- A robotic mower's shell stands on sprung posts. The two front ones can rise, which tells the mower that it is being lifted. This part closes such a post's pocket and guides its plunger.
- Datum: the chassis deck is 0, z up, on the pocket's axis.
- Pocket: 26 mm across, 32 deep. Round it, an O-ring of 29 × 2 lies in a groove in the deck and needs a cover.
- Plunger, glass-filled nylon: a 24.2 mm foot, 3 thick, on the pocket's floor; above it a stem that tapers from 14.2 to 13.6 mm. It must stop after 10 mm of rise.
- Return spring: 22.5 mm outside, 1 mm wire, standing on the foot; its top end is at z -1.5.
- Rubber boot: its cuff, 24.6 mm inside and 4.5 high, starts at z 2.5 and must be held stretched.
- Two 3.5 mm screws, 22 mm each side of the axis.
- Pull: 27 N. 80,000 a year.

Guide, stop, spring seat, seal cover and boot holder all lie on one axis, so one moulding does all five. Acetal slides on the nylon stem without grease.

- A tube reaches down to z -19. The plunger's foot meets its end after 10 mm, so the guide is also the stop.
- The bore is 14.5 mm at that end and opens slightly upward for the mould's core. At full lift the stem has 0.15 mm of play each side there, where it guides.
- The tube is 19.2 mm outside and stands inside the spring's 20.5 mm, which keeps the coils straight.
- A step of 25.6 mm centres the cap in the pocket, and its underside is the spring's seat.
- The plate is 2.5 mm thick and covers the O-ring. Under 27 N between screws 44 mm apart it sees 27 × 44 / 4 = 297 N·mm, about 12 MPa beside the bore.
- A ring 26 mm across and 4 mm high stretches the boot's cuff by 1.4 mm.

CAD program (CadQuery, mm):

```python
"""Post cap."""

import math
import cadquery as cq

DRAFT = 1
RIB_DRAFT = 0.6
CLEAR = {2.2: 2.7, 2.9: 3.3, 3.5: 3.9, 4.2: 4.6, 3: 3.4, 4: 4.5, 5: 5.5}
POST_CAP_T = 2.5
POST_SCREW_Y = 22
POCKET_D = 26
POCKET_DEPTH = 32
LIFT = 10
SIDES = (1, -1)


def tan(degrees):
    return math.tan(math.radians(degrees))


def turned(*points):
    """A half section (r, z), revolved about z."""
    return cq.Workplane("XZ").polyline(points).close().revolve(360, (0, 0), (0, 1))


def post_plate():
    y = POST_SCREW_Y + 12
    outline = (
        cq.Sketch()
        .polygon([(0, -y), (23, 0), (0, y), (-23, 0), (0, -y)])
        .vertices(">Y or <Y")
        .fillet(6)
        .reset()
        .vertices(">X or <X")
        .fillet(17)
        .reset()
    )
    return cq.Workplane("XY").placeSketch(outline).extrude(POST_CAP_T, taper=DRAFT)


def post_screws():
    return (
        cq.Workplane("XY")
        .pushPoints([(0, side * POST_SCREW_Y) for side in SIDES])
        .circle(CLEAR[3.5] / 2)
        .extrude(POST_CAP_T)
    )


end = -POCKET_DEPTH + 3 + LIFT
top = POST_CAP_T + 4
step_r = (POCKET_D - 0.4) / 2

body = turned(
    (0, end),
    (19.2 / 2 + end * tan(RIB_DRAFT), end),
    (19.2 / 2 - 1.5 * tan(RIB_DRAFT), -1.5),
    (step_r - 1.5 * tan(DRAFT), -1.5),
    (step_r, 0),
    (26 / 2, POST_CAP_T),
    (26 / 2 - 4 * tan(DRAFT), top),
    (0, top),
)
bore = turned(
    (0, end),
    (14.5 / 2, end),
    (14.5 / 2 + (POST_CAP_T - end) * tan(0.5), POST_CAP_T),
    (22 / 2 - 4 * tan(DRAFT), POST_CAP_T),
    (22 / 2, top),
    (0, top),
)

result = post_plate().union(body).cut(bore).cut(post_screws())
```
